A polypropylene cooling fan needs a core that drives it from a motor's steel shaft at 1,460 rpm in both directions, and that comes off with a puller when the bearing behind it is serviced. The shaft's seat is 40.04 mm in diameter, starts at a shoulder and has a 12 x 8 x 28 parallel key standing 3 mm proud; a circlip sits 32.3 mm from the shoulder. The fan's hub is moulded round the first 22 mm from the shoulder, and the rest stays free. One goes into every motor, 6,000 a year.

Polypropylene creeps under steady pressure, so a fan pressed straight onto the shaft would work loose. The bush takes the press fit and the key instead. It is turned from 6061-T6 aluminium tube, which is light and quick to cut, and its keyway is broached.

The bore is 40 mm, so it sits 0.04 mm tight and doesn't rattle on the key when the motor reverses. Aluminium grows more than steel, but 40 K of warming takes only about half of that grip. At 32 mm long, it fills the space between shoulder and circlip with 0.3 mm to spare. The keyway reaches 23.3 mm from the axis, 0.3 mm above the key, so the key drives by its sides and doesn't push the bush off centre.

The outside is 58 mm across, and knurled where the fan is moulded on, so that the plastic can neither turn nor slide.

Beyond the plastic, a groove 5 mm wide and 2.5 mm deep takes the puller's claws. The force then acts on metal and not on the fan. Even at the keyway's corners, 2.4 mm of wall remains under the groove.

CAD program (FreeCAD, mm):

```python
"""Fan bush. Knurled where the fan is moulded over it; keyway to DIN 6885, and a groove for a puller."""

import FreeCAD as App
import Part
from FreeCAD import Vector

FAN_SEAT_R = 20
FAN_HUB_L = 32
KEY_W = 12
BUSH_R, BUSH_KEYWAY_R, PULL_GROOVE_R, PULL_GROOVE = 29, 23.3, 26.5, (24, 29)


def revolved(*corners):
    """A solid of revolution about z from corners (r, z)."""
    points = [Vector(r, 0, z) for r, z in corners]
    face = Part.Face(Part.makePolygon(points + points[:1]))
    return face.revolve(Vector(0, 0, 0), Vector(0, 0, 1), 360)


low, high = PULL_GROOVE
bush = revolved((FAN_SEAT_R + 0.5, 0), (BUSH_R, 0), (BUSH_R, low), (PULL_GROOVE_R, low), (PULL_GROOVE_R, high), (BUSH_R, high), (BUSH_R, FAN_HUB_L - 0.5), (BUSH_R - 0.5, FAN_HUB_L),
                (FAN_SEAT_R, FAN_HUB_L), (FAN_SEAT_R, 0.5))
keyway = Part.makeBox(BUSH_KEYWAY_R, KEY_W, FAN_HUB_L, Vector(0, -KEY_W / 2, 0))
bush = bush.cut(keyway)

result = bush
Part.show(result)
```
